- Carries an air cylinder's adjustable stop out through the rear cap.
- Datum: the face that clamps the piston stack. From there the front rod's stud enters: 8.48 mm across for 12 mm, then M8 x 1 to 25 mm.
- The rod slides in a 12 mm bush and a seal. At full stroke the cap's outer face is at 95.5 mm, and no thread may reach it.
- Stop collar, M10 x 1.25: its front face can be set from 76.5 to 101.5 mm. Its 15 mm of thread starts 29 mm behind that face, and a 6 mm lock nut follows.
- Loads: 7.5 kN of clamp on the datum face; 2.5 kN blows on the collar.
- It must be screwed on without marking the running surface. The shop can't grind or plate rods.
- 5,000 a year.

The bar is C45, bought ground and chromed to 12 f8, because the shop can't finish a running surface itself. It stays smooth to 104.5 mm, 9 mm past the cap at full stroke. After a 2 mm relief, M10 x 1.25 runs to the end at 151.5 mm, enough for 25 mm of setting, all but 1 mm of the collar's thread, and the lock nut.

The front end is bored 8.5 mm for 13 mm to centre the stud, then tapped M8 x 1 to 28 mm. The ring left round the bore has 40 mm² of face, so the clamp puts 187 MPa on it.

To turn the rod without gripping the chrome, the tail has a broached hexagon for a 5 mm key, 5 mm deep. A short ramp at the end of the smooth length lets the seal slide on.

CAD program (CadQuery, mm):

```python
"""Rear rod. From the piston at z = 0: socket for the stud, chromed length, the collar's thread, and the hexagon that it is screwed on by."""

from math import cos, radians, tan
import cadquery as cq

STROKE = 50
EDGE = 0.3
SEAT_EDGE = 0.2  # on faces that bear a thread's preload
CHAMFER = 0.5
LEAD_IN, LEAD_IN_L = 0.5, 1.4  # 20 degree ramp on the ends of barrel and rods that a seal passes
BARREL_L = 38 + STROKE
CAP_L = 27.5
NOSE_L = 15
NOSE_END = CAP_L + NOSE_L
SPIGOT_L = 6
DRILL_POINT = tan(radians(20))  # rise of a 140 degree drill's cone for each mm of radius
OVERTRAVEL = 2  # left before the front cap at full stroke, so that the bumper can give
PISTON_L = BARREL_L - 2 * SPIGOT_L - STROKE - OVERTRAVEL
PISTON_RECESS = 1
HUB_L = PISTON_L - 2 * PISTON_RECESS
ROD_D = 12  # held to the standard rod of the 32 bore
ROD_BAR_D = ROD_D - 0.03  # piston rod bar 12 f8, sold ground, hard chromed and polished
ROD_THREAD_D = 10
ROD_RELIEF_D, RELIEF_W, THREAD_CHAMFER = 8.2, 2, 0.9  # the reliefs have a full radius against fatigue
STUD_D = 8.5
PILOT_L = 12
STUD_THREAD_D = 8
STUD_PITCH = 1
STUD_THREAD_L = 13
SOCKET_PILOT_L, SOCKET_THREAD_END = PILOT_L + 1, PILOT_L + STUD_THREAD_L + 3
SOCKET_DRILL_D, SOCKET_DRILL_END = STUD_THREAD_D - STUD_PITCH, SOCKET_THREAD_END + 3
KEY_AF, KEY_DEPTH, KEY_DRILL_L = 5.1, 5, 7  # in the rear rod's tail, for a 5 mm key to ISO 2936
NUT_L = 6
SLEEVE_FLANGE = 4
BUMPER_L = 6
COLLAR_L = 44
COLLAR_OVERLAP = 3  # smooth rod inside the collar when it is backed off
CAP_X = BARREL_L / 2
PISTON_X = (STROKE + OVERTRAVEL) / 2
REAR_SHOULDER_X = PISTON_X + HUB_L / 2 + SLEEVE_FLANGE
BUMPER_X = CAP_X + NOSE_END
COLLAR_X = BUMPER_X + BUMPER_L + STROKE
LOCK_NUT_X = COLLAR_X + COLLAR_L
REAR_ROD_L = LOCK_NUT_X + NUT_L - REAR_SHOULDER_X
REAR_SMOOTH_L = COLLAR_X + COLLAR_OVERLAP - REAR_SHOULDER_X


def section(points):
    """Half section through (radius, z) points, to revolve about z."""
    return cq.Workplane("XZ").polyline(points).close()


def relief(d, z):
    """Half section of a rod's round-bottomed thread relief that starts at z."""
    return cq.Workplane("XZ").pushPoints([((d + ROD_D) / 2, z + RELIEF_W / 2)]).slot2D(ROD_D, RELIEF_W)


def hexagon(across_flats, z):
    return cq.Workplane("XY", origin=(0, 0, z)).polygon(6, across_flats / cos(radians(30)))


rod_r, thread_r, drill_r = ROD_BAR_D / 2, ROD_THREAD_D / 2, SOCKET_DRILL_D / 2
AXIS = (0, 0), (0, 1)

rod = section([
    (0, 0), (rod_r - SEAT_EDGE, 0), (rod_r, SEAT_EDGE),
    (rod_r, REAR_SMOOTH_L - LEAD_IN_L), (rod_r - LEAD_IN, REAR_SMOOTH_L), (thread_r, REAR_SMOOTH_L),
    (thread_r, REAR_ROD_L - THREAD_CHAMFER), (thread_r - THREAD_CHAMFER, REAR_ROD_L), (0, REAR_ROD_L),
]).revolve(360, *AXIS)
rod = rod.cut(relief(ROD_RELIEF_D, REAR_SMOOTH_L).revolve(360, *AXIS))

socket = section([
    (0, 0), (STUD_D / 2 + EDGE, 0), (STUD_D / 2, EDGE), (STUD_D / 2, SOCKET_PILOT_L), (STUD_THREAD_D / 2, SOCKET_PILOT_L),
    (STUD_THREAD_D / 2, SOCKET_THREAD_END), (drill_r, SOCKET_THREAD_END), (drill_r, SOCKET_DRILL_END),
    (0, SOCKET_DRILL_END + DRILL_POINT * drill_r),
]).revolve(360, *AXIS)
rod = rod.cut(socket)

key_r, floor = KEY_AF / 2, REAR_ROD_L - KEY_DRILL_L
key_drill = section([
    (0, floor - DRILL_POINT * key_r), (key_r, floor), (key_r, REAR_ROD_L - CHAMFER), (key_r + CHAMFER, REAR_ROD_L),
    (0, REAR_ROD_L),
]).revolve(360, *AXIS)
rod = rod.cut(key_drill)
rod = rod.cut(hexagon(KEY_AF, REAR_ROD_L).extrude(-KEY_DEPTH))

result = rod
```
